At each end of a servomotor's rotor core sits a plate that holds the pressed-on core together and gives metal to drill away when the rotor is balanced.

Neighbours:
- Shaft seat 40.06 mm ± 0.0055, steel, with no thread or groove for a fastener.
- The core's end face, with magnets round it between radii 43.5 and 47.5 mm. Their flux must not be shorted across the ends.
- A glass band of 95.8 mm diameter over the magnets, and the stator's 97 mm bore, through which the rotor passes.
- Thickness: 5 mm at most.

The rotor runs at 3000 rpm and reaches 120 °C. The plate must still grip there. 12,000 a year.

Steel would carry the magnets' flux round their ends, so the plate is aluminium 5052-H32: a blanked disc, 4 mm thick and 94 across. It covers most of the magnets' end faces, stays inside the band and leaves metal at a large radius, where a balancing hole does most.

With no fastener allowed, the plate is shrunk on. Aluminium grows more than the steel shaft: 12 × 10⁻⁶ × 100 K × 40 mm = 0.05 mm by 120 °C. The bore is therefore made 39.97, which gives 0.09 of interference cold and leaves about 0.04 hot. Blanking cannot hold that size, so the hole is bored afterwards to H7. Even the loosest pair keeps about 0.01 hot. A 0.5 mm chamfer on one side leads the warm plate onto its seat.

CAD program (CadQuery, mm):

```python
"""Balance plate. The holes that balance each rotor are left out"""

import cadquery as cq

LEAD_IN = 0.5
CORE_BORE = 40
BALANCE_D, BALANCE_T = 94, 4
CORE_FIT = 0.06
BALANCE_FIT = 0.09
BALANCE_BORE = CORE_BORE + CORE_FIT - BALANCE_FIT

result = (
    cq.Workplane("XY")
    .circle(BALANCE_D / 2)
    .circle(BALANCE_BORE / 2)
    .extrude(BALANCE_T)
    .faces("<Z")
    .edges("%CIRCLE")
    .edges(cq.selectors.RadiusNthSelector(0))
    .chamfer(LEAD_IN)
)
```
